This spindle closes and opens a drill vise. Lengths are from its tip.

- The tip pushes on the floor of a 12 mm socket, 16 mm deep. To pull, a 4 mm dog stands across the socket, centred 9.5 mm from the floor, its end 4 mm from the axis. The floor may wear 2 mm before the dog takes thrust.
- The nut is Tr16x4, right-hand, in cast iron. It spans 18 to 45 mm with the vise open and 144 to 170 mm with it shut. The spindle enters through it, tip first.
- The frame ends at 171.5 mm when shut. Beyond it a hand grip, with a 12 mm bore 26 mm deep, must be fixed to turn with the spindle.

Thrust is 9.6 kN at 22 N m. The hand also pushes sideways with 300 N, 36 mm outside the grip's inner end. We need 6,000 yearly, greased but among chips.

The sideways push settles the material. With the vise open and the grip at 185 mm, the hand is 176 mm outside the nut: 300 N x 176 mm / 149 mm³ = 354 MPa at the 11.5 mm thread core. Tempered 42CrMo4 carries that; S355 would have no margin. The spindle is turned from 16 mm bar, its thread cut in passes, then blackened.

The tip is 11.4 mm in diameter, just under the thread's core, so it passes through the nut; it bears at about 105 MPa. Behind it a groove 7 mm in diameter runs from 7 to 13.5 mm. The dog gets 0.5 mm of backlash on the pulling side and 2 mm on the other. In the groove the thrust makes 249 MPa.

Thread from 18 to 180 mm reaches through the nut at both ends of travel. A 14 mm neck forms the shoulder for the grip, and the 12.03 mm shank, 24 mm long, is straight knurled and pressed into the bore.

The model, in FreeCAD:

```python
"""Lead screw."""

from math import radians, tan
import FreeCAD as App
import Part
from FreeCAD import Vector

THREAD_D, CORE_D, PITCH, ROOT_W, FLANK = 16, 11.5, 4, 1.4, 15
THREAD_Z0, THREAD_Z1, NECK_D = 18, 180, 14
TIP_D, TIP_CHAMFER = 11.4, 0.3  # as large as the thread's core allows
GROOVE_D, GROOVE_Z, GROOVE_W = 7, 7, 6.5  # the socket can wear 2 deep before the dog takes any thrust
SHANK_D, SHANK_L, SHANK_CHAMFER = 12.03, 24, 1  # straight knurled, and pressed into the grip up to the neck's shoulder
GRIP_Z = 185
SCREW_L = GRIP_Z + SHANK_L

tip, waist, major, core, neck, shank = TIP_D / 2, GROOVE_D / 2, THREAD_D / 2, CORE_D / 2, NECK_D / 2, SHANK_D / 2

# one turn of the thread's groove
path = Part.Wire(Part.makeHelix(PITCH, PITCH, core).Edges)
depth = major + 0.5 - core
root, mouth = ROOT_W / 2, ROOT_W / 2 + depth * tan(radians(FLANK))
section = Part.makePolygon([
    Vector(core, 0, -root), Vector(core + depth, 0, -mouth), Vector(core + depth, 0, mouth), Vector(core, 0, root),
    Vector(core, 0, -root),
])
turn = path.makePipeShell([section], True, True)

outline = [
    (0, 0), (tip - TIP_CHAMFER, 0), (tip, TIP_CHAMFER), (tip, GROOVE_Z), (waist, GROOVE_Z), (waist, GROOVE_Z + GROOVE_W),
    (tip, GROOVE_Z + GROOVE_W), (tip, THREAD_Z0), (major, THREAD_Z0 + major - tip), (major, THREAD_Z1 - major + neck),
    (neck, THREAD_Z1), (neck, GRIP_Z), (shank, GRIP_Z), (shank, SCREW_L - SHANK_CHAMFER),
    (shank - SHANK_CHAMFER, SCREW_L), (0, SCREW_L), (0, 0),
]
screw = Part.Face(Part.makePolygon([Vector(r, 0, z) for r, z in outline])).revolve(Vector(0, 0, 0), Vector(0, 0, 1), 360)
turns = [turn.translated(Vector(0, 0, z)) for z in range(THREAD_Z1 - PITCH, THREAD_Z0 - PITCH, -PITCH)]

result = screw.cut(turns, 1e-4).removeSplitter()
Part.show(result)
```
